Please design a removable pin for a lifting linkage. Measure along its axis from the outer face of the lever, inward.

The lever is two 8 mm steel cheeks, at 0 to 8 and 26 to 34 mm, with reamed 20 mm holes. Beyond the second cheek the pin carries the end of a tie link on a bronze bush, 20 mm bore and 16 mm long, within the space from 34 to 52 mm. The bush turns on the pin through about 43° at each lift.

The tie pushes with up to 12.5 kN. On the outer face a flat 3 mm keeper plate can be screwed to the cheek, with its edge about 6 mm from the pin's axis. The pin must go in by hand, and must neither turn nor walk out. Dry, dusty hall. Four per robot, 1,200 a year.

The tie hangs outside the fork, so the pin works as a cantilever. From the middle of the bush to the middle of the near cheek is 13 mm: 12.5 kN makes 163 Nm, or 208 MPa in a 20 mm pin. That load comes and goes, so I take heat-treated 42CrMo4. The bar is turned, then ground as a running surface for the bronze.

- The diameter is 19.97 mm, which slides into the reamed holes by hand.
- The pin is 63 mm long: 6 mm stand outside the lever to reach the keeper, and 5 mm pass the tie's space.
- A slot 3.2 mm wide, cut to a flat 6 mm from the axis, takes the 3 mm keeper. One plate stops both turning and walking.
- A groove at 52 mm, 19 mm in diameter, takes a retaining ring that keeps the tie on.
- Both ends are chamfered by 0.8 mm.

The model, in build123d:

```python
"""Tie pin. It passes both cheeks of its lever, and carries the tie link beside them. Z = 0 is the lever's outer face, and inward is -Z."""

from math import atan2, cos, degrees, radians, tan
from build123d import *

PLATE_L = 1500
PIN_D = 20
BUSH_L = 16
CHEEK_T = 8
PIN_PLAY = 0.03
PIN_END = 6
KEEPER_T = 3
KEEPER_FLAT = 6
KEEPER_PLAY = 0.2
LINK_FLOAT = 1  # at each end of a bush, for the scatter of the welded levers
FORK_GAP = BUSH_L + 2 * LINK_FLOAT
FORK_W = FORK_GAP + 2 * CHEEK_T


def bends_of(corners, closed=False):
    """For each corner: its point, the ways in and out, its radius, and how far it turns left in degrees."""
    points, rows = [Vector(c[0], c[1]) for c in corners], []
    for k, point in enumerate(points):
        before, after = point - points[k - 1], points[(k + 1) % len(points)] - point
        if not closed:
            before, after = (after if k == 0 else before), (before if k == len(points) - 1 else after)
        before, after = before.normalized(), after.normalized()
        rows.append((point, before, after, sum(corners[k][2:]), degrees(atan2(before.cross(after).Z, before.dot(after)))))
    return rows


def track(corners, closed=False):
    """Lines and tangent arcs through the corners."""
    spans = []
    for point, before, after, radius, turn in bends_of(corners, closed):
        half = radians(abs(turn) / 2)
        reach = radius * tan(half)
        crown = point + (after - before).normalized() * (radius / cos(half) - radius) if reach > 1e-6 else None
        spans.append((point - before * reach, crown, point + after * reach))
    parts = []
    for k, (start, crown, end) in enumerate(spans):
        if (k or closed) and (start - spans[k - 1][2]).length > 1e-6:
            parts.append(Edge.make_line(spans[k - 1][2], start))
        if crown is not None:
            parts.append(Edge.make_three_point_arc(start, crown, end))
    return Wire(parts)


def figure(corners, plane=Plane.XY):
    """A sketch of the closed outline."""
    if sum(row[4] for row in bends_of(corners, True)) < 0:
        corners = corners[::-1]
    with BuildSketch(plane) as sketch:
        add(Face(track(corners, True)))
    return sketch.sketch


def level(z):
    return Plane.XY.offset(z)


def dots(points, diameter, plane=Plane.XY):
    """A sketch of like circles."""
    with BuildSketch(plane) as sketch:
        with Locations(*points):
            Circle(diameter / 2)
    return sketch.sketch


def oblong(width, height, radius=0, x=0, y=0):
    return [(x + i * width / 2, y + j * height / 2, radius) for i, j in ((1, -1), (1, 1), (-1, 1), (-1, -1))]


def cut(sketch, depth=None):
    """Takes the sketch out of the piece being built: so deep behind its plane, or right through."""
    extrude(sketch, -depth if depth else PLATE_L, both=not depth, mode=Mode.SUBTRACT)


GROOVE = {16: 15.2, 20: 19, 25: 23.9}
GROOVE_W = 1.3


def groove(d, z, x=0):
    with BuildSketch(Plane((x, 0, z))) as ring:
        Circle(d)
        Circle(GROOVE[d] / 2, mode=Mode.SUBTRACT)
    extrude(ring.sketch, GROOVE_W, mode=Mode.SUBTRACT)


TIE_GRIP = FORK_W + FORK_GAP
TIE_PIN_L = TIE_GRIP + 5


def kept_pin(length):
    """It slides in by hand from the cheek's face at Z = 0; the keeper in its slot stops it from turning and from walking."""
    with BuildPart() as pin:
        extrude(dots([(0, 0)], PIN_D - PIN_PLAY, level(-length)), length + PIN_END)
        chamfer(pin.edges().filter_by(GeomType.CIRCLE), 0.8)
        cut(figure(oblong(PIN_D, KEEPER_T + KEEPER_PLAY, 0, KEEPER_FLAT + PIN_D / 2, KEEPER_T / 2), Plane.XZ))
    return pin.part


with BuildPart() as pin:
    add(kept_pin(TIE_PIN_L))
    groove(PIN_D, -TIE_GRIP - GROOVE_W)

result = pin.part
```
